Twelve stator coils are joined by a ring-shaped circuit board. Something must carry that board above the coils, at the right angle, while it is soldered and afterwards.

Heights are from the stator's end face, and radii from its axis.
- The end face is free outside a twelve-sided opening, 32.8 mm from the axis to each flat, with flats centred at 0°, 30° and so on.
- It has notches at 30° and 150° (2 mm wide) and 270° (3.1 mm wide), with floors at 36 mm, open outward to the 37 mm edge.
- The stator later slides into a housing with a 74 mm bore. The housing's 3 mm dowel then sits in the 270° notch, its near side 2 mm below the end face.
- The coils rise 5.4 mm and reach out to 32.7 mm.
- The board is 69.6 mm across and 1.6 mm thick. Slots 1.7 mm wide, open at its rim, end at centres 33.9 mm out, at 30°, 150° and 240°.

The assembly is later soaked in resin. The material must insulate, stand a hot winding and not feed a fire. Yearly need: 5,000.

The ring has to insulate next to a hot winding, so it is glass-filled, flame-retardant PBT. Injection moulding gives the noses and pegs in one shot, with the parting on the face that stands on the stator.

It is 6.5 mm high, which keeps the board 1.1 mm above the coils. The outside is 70 mm. The inside repeats the stator's twelve-sided opening at 32.85 mm, because a round hole clear of the coils at every corner would waste standing area on the flats. It widens by 1° toward the board.

Three ears, 1.5 mm thick, reach out to the notches. A nose under each goes 1.5 mm deep with 0.05 mm of play a side. The wider third nose fixes the angle.

Three 1.5 mm pegs take the board's slots. They stand 2 mm high, so they pass through the 1.6 mm board. Their uneven spacing lets the board fit one way only. The resin bonds everything later.

The part in FreeCAD (millimetres):

```python
"""Board ring. Stands on the yoke with a nose in each notch, and carries the winding board on three pegs."""

import math
import FreeCAD as App
import Part
from FreeCAD import Vector

STATOR_D = 74
DOWEL_D = 3
TEETH = 12
YOKE_AT = 32.8
NOTCHES, NOTCH_FLOOR = {270: DOWEL_D + 0.1, 30: 2, 150: 2}, 36  # angle and width: the widest runs on the housing's dowel, and all three take the board's ring
RING_H, RING_D, EAR_T, EAR_R, NOSE_L, PEG_D, PEG_H, PEG_R = 6.5, 70, 1.5, 36.9, 1.5, 1.5, 2, 33.9


def spun(point, angle):
    """A point turned about the origin."""
    c, s = math.cos(math.radians(angle)), math.sin(math.radians(angle))
    return (point[0] * c - point[1] * s, point[0] * s + point[1] * c)


def outline(points, z):
    """A closed wire through (x, y) points at height z."""
    corners = [Vector(x, y, z) for x, y in points]
    return Part.makePolygon(corners + corners[:1])


SLOT_ANGLE = 180 / TEETH


def notch_corners(angle, play=0.0, end=STATOR_D / 2 + 1):
    side, floor = NOTCHES[angle] / 2 - play, NOTCH_FLOOR + play
    return [spun(corner, angle) for corner in ((floor, -side), (end, -side), (end, side), (floor, side))]


def bore_outline(flat, z):
    """The bore's polygon, with the given distance from the axis to each flat."""
    corner = flat / math.cos(math.pi / TEETH)
    return outline([spun((corner, 0), SLOT_ANGLE + i * 360 / TEETH) for i in range(TEETH)], z)


PEG_ANGLES = (30, 150, 240)  # uneven, so that the board fits one way only
PEGS = [spun((PEG_R, 0), angle) for angle in PEG_ANGLES]

ring = Part.makeCone(RING_D / 2, RING_D / 2 - 0.09, RING_H)

ears = []
for angle, width in NOTCHES.items():
    ear = Part.makeBox(EAR_R - YOKE_AT - 1, width - 0.1, EAR_T, Vector(YOKE_AT + 1, -(width - 0.1) / 2, 0))
    ears.append(ear.rotated(Vector(0, 0, 0), Vector(0, 0, 1), angle))

noses = []
for angle in NOTCHES:
    profile = Part.Face(outline(notch_corners(angle, 0.05, EAR_R), -NOSE_L))
    noses.append(profile.extrude(Vector(0, 0, NOSE_L)))

ring = ring.multiFuse(ears + noses).removeSplitter()

# The bore widens by 1 degree towards the top
flat = YOKE_AT + 0.05
bore = Part.makeLoft(
    [bore_outline(flat, 0), bore_outline(flat + RING_H * math.tan(math.radians(1)), RING_H)], True, True
)
ring = ring.cut(bore)

pegs = [Part.makeCone(PEG_D / 2, PEG_D / 2 - 0.05, PEG_H, Vector(x, y, RING_H)) for x, y in PEGS]
ring = ring.multiFuse(pegs).removeSplitter()

result = ring
Part.show(result)
```
